A winch on a robot's dozer blade pulls 20 kN through a roller fairlead, and this is one of the two side plates that hold its level rollers. Take heights from the winch bed and distances forward from the rear face of a cross web that stands on it, 12 mm thick and 260 mm wide. The rollers turn on 25 mm spindles, 35 mm forward, at heights of 94 and 164 mm. A 20 mm sill lies at 48 to 68 mm and a 12 mm top plate at 190 to 202 mm; both butt against the cheeks, 260 mm apart. The rope may lead 30° up or down. It comes off the top of the drum, about 8° downward to the upper roller, and two upright rollers farther forward let it cross the level ones up to 66 mm off the middle. Mud, water and grit everywhere; 80 a year.

With the rope leading 30° up, it turns through 38° and pushes the upper roller with 2 × 20 × sin 19° = 13 kN, of which one cheek takes up to 9.7 kN when the rope runs to its side. On a 25 mm spindle in 8 mm plate that is only 49 MPa, so the holes are easy and the foot decides.

A rope leading upward pulls the upper roller up and back, with about 800 N m at the bed. The cheek's foot is 37 mm long and is welded to the cross web, so web and both feet act as one channel of about 6,300 mm³. That gives 127 MPa with the rope in the middle. With the rope to one side, that side's half of the channel takes up to three quarters of the moment, 600 N m on 3,150 mm³, or 190 MPa: still fair for S355. A much steeper rope would overload it.

Above the foot the plate reaches forward along the sill and the top plate, which it joins by welds, and its front edge is cut back between them. The 25.3 mm holes let the spindles slide in from the side. One laser-cut profile serves both sides of the fairlead; it is welded in and painted.

The part in build123d (millimetres):

```python
"""Fairlead cheek, in the robot's coordinates: forward is -x, the cross web's rear face lies at x = -1455 and the winch bed at z = 450. The plate is centred on y = 0."""

import math
from functools import cache
from build123d import *

SKIN = 8
BED_X = (-1470, -1215)
BED_Z = 450
FAIRLEAD_Z = (518, 640)
SPINDLE_D = 25
LEVEL_ROLLERS = [(-1490, 544), (-1490, 614)]


def side(y=0):
    return Plane.XZ.offset(-y)


def rim(points):
    """A closed outline through (u, v); a third number rounds that corner."""
    corners = []
    for before, here, after in zip(points[-1:] + points[:-1], points, points[1:] + points[:1]):
        p = Vector(*here[:2])
        if len(here) == 2:
            corners.append((p,))
            continue
        a, b = (Vector(*before[:2]) - p).normalized(), (Vector(*after[:2]) - p).normalized()
        half, r = math.acos(a.dot(b)) / 2, here[2]
        corners.append((p + a * (r / math.tan(half)), p + (a + b).normalized() * (r / math.sin(half) - r), p + b * (r / math.tan(half))))
    edges = []
    for corner, following in zip(corners, corners[1:] + corners[:1]):
        if len(corner) == 3:
            edges.append(Edge.make_three_point_arc(*corner))
        if (following[0] - corner[-1]).length > 1e-6:
            edges.append(Edge.make_line(corner[-1], following[0]))
    return Wire(edges)


def disc(centre, d):
    return Wire.make_circle(d / 2, Plane((*centre, 0)))


def discs(centres, d):
    return [disc(centre, d) for centre in centres]


def sketch(plane, outline, *openings):
    return plane * Face(rim(outline) if isinstance(outline, list) else outline, list(openings))


def pad(plane, height, outline, *openings, mode=Mode.ADD):
    extrude(sketch(plane, outline, *openings), height, dir=plane.z_dir, mode=mode)


def plate(plane, t, outline, *openings):
    """A plate that lies centred on the plane."""
    pad(plane.offset(-t / 2), t, outline, *openings)


@cache
def make_fairlead_cheek():
    low, high = FAIRLEAD_Z
    with BuildPart() as p:
        plate(side(), SKIN, [(BED_X[0] + 3, BED_Z), (-1430, BED_Z), (-1440, 570, 60), (-1462, high + 14, 10), (-1565, high + 14, 5), (-1565, high - 8, 5), (-1522, high - 20, 15), (-1522, low + 14, 15), (-1565, low + 6, 5), (-1565, low - 14), (BED_X[0] + 3, low - 14)],
              *discs(LEVEL_ROLLERS, SPINDLE_D + 0.3))
    return p.part


result = make_fairlead_cheek()
```
